A 20 x 32 x 7 mm ball bearing sits flush in the end of an aluminium neck and carries a turntable; its outer ring, 27.2 mm inside, must be kept from lifting when the table is pulled with 30 N. The neck has four M3 threads on a 37 mm circle for button-head screws 5.7 mm across and 1.65 high. Over it turns the table, with a 23.5 mm hub in the middle, a skirt of 44 mm bore outside and a ceiling 3.5 mm above the neck, and a rubber scraper lip, 29.6 mm across, wipes on this part's upper face. The table swings 45 degrees either way from mid-stroke, and at either stop four 6.5 mm holes through it lie over the four screws, so that a key reaches them. The product sells 4,000 a year and has one of these.

A flat ring does all of it: it overlaps the bearing, takes the screws and gives the lip a smooth track. It is pierced and blanked from DC01 sheet, 1.21 mm thick, and zinc plated.

The height adds up: 1.21 plus 1.65 for the screw head leaves 0.64 mm under the ceiling. The 26 mm bore clears the turning hub by 1.25 mm all round and covers the whole face of the bearing's outer ring. The 43 mm outside leaves 0.5 mm to the skirt.

The holes are 3.4 mm, which leaves 1.3 mm to the outer edge, a little more than the sheet's thickness, so the edge doesn't bulge when pierced. The screw heads end 0.85 mm outside the lip's track. Four screws share 30 N, so strength decides nothing.

The model, in FreeCAD:

```python
"""Ring collar."""

import FreeCAD as App
import Part
from FreeCAD import Vector
from math import cos, radians, sin

STROKE = 90
CLEARANCE = {2.5: 2.9, 3: 3.4, 4: 4.5}  # ISO 273 medium
TABLE_CIRCLE_D = 37
COLLAR_D, COLLAR_BORE_D, COLLAR_T = 43, 26, 1.21
COLLAR_SCREW = 3
COLLAR_ANGLE = STROKE / 2  # the screws lie under the table's large holes at either stop


def polar(radius, angle):
    return radius * cos(radians(angle)), radius * sin(radians(angle))


COLLAR_SCREWS = [polar(TABLE_CIRCLE_D / 2, COLLAR_ANGLE + 90 * i) for i in range(4)]

collar = Part.makeCylinder(COLLAR_D / 2, COLLAR_T)
collar = collar.cut(Part.makeCylinder(COLLAR_BORE_D / 2, COLLAR_T))
for x, y in COLLAR_SCREWS:
    collar = collar.cut(Part.makeCylinder(CLEARANCE[COLLAR_SCREW] / 2, COLLAR_T, Vector(x, y, 0)))

result = collar
Part.show(result)
```
